An RF box of 6.5 kg is fixed to a plasma chamber by screws that stay with the box. This part joins the box's front edge to the chamber and lies between their flat faces.

Take the front left corner of the box's chamber face as datum, x along the front edge. The box offers M3 threads below its 3 mm plate, 7.5 mm inside the edge, at x = 9, 94.5 and 180. The chamber has M5 threads 8 mm outside the edge, at x = 4 and 185. The captive M5 screws come in ferrules 6.8 mm across, whose ends are flared to 8 mm on the chamber side.

Nothing may stand proud of the face that meets the chamber, which lies 3 mm off the box. In the worst case, with the box hanging, weight and contact pin pull on this part with 85 N. The box is taken off and refitted for service. Make 400 a year, for clean, dry air.

Everything on the chamber side has to be flush, and 3 mm of strip is enough to sink the M3 heads, whose cones are 1.7 mm deep down to the clearance hole. I use 304 stainless, which stands repeated clamping and holds the flared ferrules firmly. It is laser-cut, drilled, countersunk, deburred and passivated.

The strip is 195 x 28 mm, with 12 mm over the box and 16 mm outside it. The two screw rows are 15.5 mm apart, so 85 N bends it with 1,320 N mm. If only 20 mm of width beside each captive screw carried that, the stress would be 1,320/60 = 22 MPa, far below the steel's yield of about 200 MPa.

The ferrule holes are 6.8 mm with an 8 mm countersink for the flare. The outer corners are rounded by 1.5 mm, and the inner ones have 7 mm chamfers.

The part in FreeCAD (millimetres):

```python
"""Front rail.

The origin is on the box's front edge, 94.5 mm along x from the datum corner.
y points in over the box; z = 0 lies on the box and z = 3 meets the chamber.
"""

import FreeCAD as App
import Part
from FreeCAD import Vector

CLEAR = {3: 3.4, 4: 4.5, 6: 6.6}
SINK = {3: 6.72, 4: 8.96}  # ISO 10642 heads
INSET = 7.5
RAIL_T, RAIL_X, RAIL_IN, RAIL_OUT = 3, -3, 12, 16
FRONT_RAIL = 195
RAIL_END = 12
CAPTIVE_D, CAPTIVE_FLARE, CAPTIVE_END, CAPTIVE_OUT = 6.8, 8, 7, 8


def rail_screws(length):
    return [RAIL_X + x for x in (RAIL_END, length / 2, length - RAIL_END)]


def holes(places, d, depth):
    return [Part.makeCylinder(d / 2, depth, p - Vector(0, 0, depth)) for p in places]


def countersunk(places, d, head, depth):
    cones = [Part.makeCone(0, head / 2, head / 2, p - Vector(0, 0, head / 2)) for p in places]
    return holes(places, d, depth) + cones


def captive_holes(length):
    return [Vector(i * (length / 2 - CAPTIVE_END), -CAPTIVE_OUT, RAIL_T) for i in (-1, 1)]


def rail_holes(length):
    return [Vector(x - RAIL_X - length / 2, INSET, RAIL_T) for x in rail_screws(length)]


length = FRONT_RAIL
end = length / 2

outline = Part.makePolygon([
    Vector(-end, -RAIL_OUT, 0),
    Vector(end, -RAIL_OUT, 0),
    Vector(end, RAIL_IN - 7, 0),
    Vector(end - 7, RAIL_IN, 0),
    Vector(-end + 7, RAIL_IN, 0),
    Vector(-end, RAIL_IN - 7, 0),
    Vector(-end, -RAIL_OUT, 0),
])
rail = Part.Face(outline).extrude(Vector(0, 0, RAIL_T))

# upright edges at the two outer corners
corners = [
    e for e in rail.Edges
    if abs(e.CenterOfMass.x) > end - 0.01 and e.CenterOfMass.y < -RAIL_OUT + 0.01
]
rail = rail.makeFillet(1.5, corners)

for tool in countersunk(captive_holes(length), CAPTIVE_D, CAPTIVE_FLARE, RAIL_T):
    rail = rail.cut(tool)
for tool in countersunk(rail_holes(length), CLEAR[3], SINK[3], RAIL_T):
    rail = rail.cut(tool)

result = rail
Part.show(result)
```
